We need 2400 of these a year: the place for one microplate in a robot's rotating store.

It is screwed to an upright sheet from behind, through two 3.4 mm holes 46 mm apart. Take the upright's face as x = 0, x outward. The face is flat for 63 mm; beyond that, flanges 16 mm long open outward, each 22.5° from x. The next shelf is 39.3 mm above.

The plate is 127.76 (along x) x 85.48 mm, up to 0.25 kg, with a hollow underside behind a skirt about 1.2 mm thick. Its inner end belongs at x = 20. A gripper holds it by its long sides, lowers it from above, and may let go up to 4 mm short of that place and slightly off to the side. The plate must slide home by itself and stay there while the vehicle brakes at 2.5 m/s². Disinfectant is used nearby.

At 2400 a year a mould pays, and acetal gives lugs, ribs and screw bosses in one shot. The shelf is a 3 mm nest, 91 mm wide and 119 mm long, narrowed to 62 mm at the back to fit between the flanges.

Four lugs, only 3 mm high, leave the long sides open to the gripper. They stand 86.5 mm apart, half a millimetre of play a side, and their inner faces slope back 1.4 mm to lead the plate in.

Two ribs stop the plate at x = 20. A cone, 7 mm at its base and 3.5 mm high, stands inside the skirt. A skirt that lands up to 4 mm out meets the cone's slope of about 49°, which sends it into the 2.2 mm slot before the stop. That is why the shelf is acetal: on ABS a polystyrene plate can hang there. The cone bears only 0.3 of its weight, and the rest drags on the shelf's outer end: at a friction of 0.3 the cone pushes with 0.20 of the weight against a drag of 0.23. Friction must stay below about 0.27. Polystyrene on ABS has 0.3 to 0.5, on acetal about 0.2 (a push of 0.25 against 0.16). Before the mould is cut, the plates in use must be tried on acetal, let go the full 4 mm short. Acetal shrinks by about 2%, which is 1.7 mm between the lugs, so the mould is cut that much larger; the model has the finished sizes. A friction of 0.2 holds a plate only up to 2.0 m/s², so in braking the ribs, lugs and cone hold it: even without friction, it takes about 3 m/s² to lift the skirt over the cone. The cone is hollow below, so it does not sink.

The ribs run on underneath to 7 mm below the top. The plate's 0.21 N m then pulls each screw with about 19 N. A slide makes the drafted screw holes. Acetal resists alcohol, but disinfectants with chlorine or peracids attack it, so the bosses are to be tested.

The part in build123d (millimetres):

```python
"""Shelf. A flat nest with four low lugs, whose inner faces lead a microplate in. Its top, the mould's parting, is z = 0, its back x = 0.
Acetal, drawn at its finished size: the mould is cut about 2% larger."""

import math
from build123d import *

STATIONS = 8
RACK_R = 86
RACK_T = 2.28
HEEL = 31
SHELF_TIP = 207
SHELF_W = 91
SHELF_T = 3
SHELF_POCKET, SHELF_LUG, SHELF_LUGS = 86.5, (12, 3), (44, 106)  # ANSI/SLAS 1 microplate, 85.48 wide; a lug's length and height; their places
SHELF_RIB, SHELF_SCREWS, SHELF_DROP = (20, 2, 4, 34), 46, 1.5  # a rib's length on top (the microplate's stop), width, rise, and length below
SHELF_BOSS, SHELF_PILOT = (6, 12.5), (2.5, 2.25, 11)  # bosses and their drafted holes for thread-forming screws 3
SHELF_PIN, SHELF_CONE = 5.7, (7, 1, 3.5)  # from the stop; the cone's base, tip and height
UP = (Align.CENTER, Align.CENTER, Align.MIN)
FLIP = Rot(180, 0, 0)
FACING = {"+x": Rot(0, 90, 0), "-x": Rot(0, -90, 0), "+y": Rot(-90, 0, 0), "-y": Rot(90, 0, 0), "+z": Rot(0, 0, 0), "-z": FLIP}


def at(x, y, z, facing="+z"):
    return Pos(x, y, z) * FACING[facing]


def outline(corners):
    """A face through corners (x, y); a third number rounds that corner or, if negative, chamfers it."""
    points, edges, ends = [Vector(c[0], c[1]) for c in corners], [], []
    for k, (corner, p) in enumerate(zip(corners, points)):
        size = corner[2] if len(corner) > 2 else 0
        back, on = (points[k - 1] - p).normalized(), (points[(k + 1) % len(points)] - p).normalized()
        half = math.radians(back.get_angle(on)) / 2
        leg = size / math.tan(half) if size > 0 else -size
        a, b = p + back * leg, p + on * leg
        ends.append((a, b))
        if size > 0:
            edges.append(Edge.make_three_point_arc(a, p + (back + on).normalized() * (size / math.sin(half) - size), b))
        elif size:
            edges.append(Edge.make_line(a, b))
    edges += [Edge.make_line(a[1], b[0]) for a, b in zip(ends, ends[1:] + ends[:1]) if (a[1] - b[0]).length > 1e-6]
    face = Face(Wire(edges))
    return face if face.normal_at().Z > 0 else -face


def both_sides(half):
    """Corners on one side of y = 0, and their mirror images."""
    return half + [(c[0], -c[1], *c[2:]) for c in half[::-1]]


def oblong(size, radius=0.0, centre=(0, 0)):
    return outline([(centre[0] + i * size[0] / 2, centre[1] + k * size[1] / 2, radius) for i, k in ((-1, -1), (1, -1), (1, 1), (-1, 1))])


def flared(half):
    """From the heel outward, between the upright's flanges, to that half width."""
    return [(0, HEEL), ((half - HEEL) / math.tan(math.pi / STATIONS), half)]


def shelf_screws(level):
    return [(side * SHELF_SCREWS / 2, level - SHELF_DROP) for side in (-1, 1)]


long, half, pocket = SHELF_TIP - RACK_R - RACK_T, SHELF_W / 2, SHELF_POCKET / 2
(stop, wide, rise, rib), (lug, high), (base, tip, cone), (boss, deep) = SHELF_RIB, SHELF_LUG, SHELF_CONE, SHELF_BOSS
patch = lambda x, y, z: Pos(0, 0, z) * oblong((x[1] - x[0], abs(y[1] - y[0])), 0, (sum(x) / 2, sum(y) / 2))
plan = lambda draft: both_sides([(x, y - draft) for x, y in flared(half)] + [(long - 6, half - draft), (long - draft, half - 6)])
with BuildPart() as shelf:
    loft([outline(plan(0)), Pos(0, 0, -SHELF_T) * outline(plan(0.1))], ruled=True)
    for side in (-1, 1):
        across = lambda width: [side * (SHELF_SCREWS + k * width) / 2 for k in (-1, 1)]
        for z, up, foot, crest in ((0, 1, stop, stop - 3), (-SHELF_T, -1, rib, 12)):
            loft([patch((0, foot), across(wide), z), patch((0, crest), across(wide - 0.3), z + up * rise)], ruled=True)
            loft([patch((0, deep), across(boss), z), patch((0, deep - 0.2), across(boss - 0.4), z + up * (boss - SHELF_T) / 2)], ruled=True)
        for x in SHELF_LUGS:
            loft([patch((x - lug / 2, x + lug / 2), (side * pocket, side * half), 0),
                  patch((x + 1 - lug / 2, x - 1 + lug / 2), (side * (pocket + 1.4), side * (half - 0.1)), high)], ruled=True)
    with Locations((stop + SHELF_PIN, 0)):
        Cone(base / 2, tip / 2, cone, align=UP)
    with Locations((stop + SHELF_PIN, 0, -SHELF_T)):
        Cone(base / 2 - 1, tip / 2, cone, align=UP, mode=Mode.SUBTRACT)
    with Locations([at(0, y, z, "+x") for y, z in shelf_screws(0)]):
        Cone(SHELF_PILOT[0] / 2, SHELF_PILOT[1] / 2, SHELF_PILOT[2], align=UP, mode=Mode.SUBTRACT)

result = shelf.part
```
